- One clamp of a pipe welding machine can be shifted along two 45 mm guide rods. This part carries it on one rod.
- Datum: the clamp's face toward the moving carriage, on the rod's axis.
- The clamp has a 70 mm bore, 48 mm long.
- A plain bearing 45 × 50 × 30 mm runs on the rod. Lipped wipers 45 × 53 × 4.5 mm keep grit out at both ends.
- While pipe ends are trimmed, a steel stop of 20 mm diameter ends the carriage's feed. Its axis lies 38 mm from the rod's. It must meet this part 22 mm in front of the datum, with up to 19.8 kN, and the force has to go into the clamp.
- With the carriage closed, a nut on it comes within 56 mm of the datum.
- Rain and mud on the rods.
- 300 a year.

Bearing, wipers and stop all have to agree with the rod, so one turned piece holds them. Seat, flange, bore and wiper grooves are finished in one chucking, which keeps the bearing true to the clamp. Nothing is welded to it, so free-cutting steel will do.

The flange is 22 mm thick, to meet the stop at the right place. At 88 mm diameter it reaches 6 mm beyond the stop's axis, and it bears on the clamp outside the 70 mm bore. The stop's force therefore runs almost straight through it into the clamp.

The seat is 0.07 mm over 70 mm, for a press fit. A 2 mm relief beside the flange lets it lie flat.

Inside, a 50 mm bore takes the bearing, in the middle of the clamp's width. The wiper grooves, 53 mm in diameter and 5 mm wide, start 3 mm from each end.

The part in CadQuery (millimetres):

```python
"""Jaw bush. Holds a plain bearing between two wipers. Its flange faces the carriage, and leads the thrust of a facing stop into the clamp.
z runs along the rod, away from the carriage. z = 0 is the middle of the clamp's width, so the brief's datum lies at z = -24."""

import cadquery as cq

ROD_D = 45
JAW_W = 48
NECK_D = 70
BUSH_D = 50
SEAL_D = 53
WIPER_W, WIPER_LAND = 5, 3
JAW_FLANGE_D, JAW_FLANGE_T = 88, 22  # the flange's diameter and thickness
JAW_BUSH_ENDS = [(-JAW_W / 2 - JAW_FLANGE_T, 1), (JAW_W / 2, -1)]  # each with the way into the bore


def turned(*profile):
    """Revolves corners (radius, z) about z."""
    return cq.Workplane("XZ").polyline(profile).close().revolve(360, (0, 0, 0), (0, 1, 0))


def groove(d0, d1, z0, width):
    return cq.Workplane("XY", origin=(0, 0, z0)).circle(d1 / 2).circle(d0 / 2).extrude(width)


def chamfered_bore(d, z0, z1, edge=0.6):
    return turned((0, z0), (d / 2 + edge, z0), (d / 2, z0 + edge), (d / 2, z1 - edge), (d / 2 + edge, z1), (0, z1))


r, rim, face = (NECK_D + 0.07) / 2, JAW_FLANGE_D / 2, -JAW_W / 2
start, end = (z for z, inward in JAW_BUSH_ENDS)
part = (
    turned((0, start), (rim - 1, start), (rim, start + 1), (rim, face), (r, face), (r, end - 1), (r - 1, end), (0, end))
    .cut(groove(NECK_D - 1, NECK_D + 1, face, 2))  # lets the flange seat
    .cut(chamfered_bore(BUSH_D, start, end, 1))
)
for z, inward in JAW_BUSH_ENDS:
    part = part.cut(groove(ROD_D, SEAL_D, z + inward * WIPER_LAND, inward * WIPER_W))

result = part
```
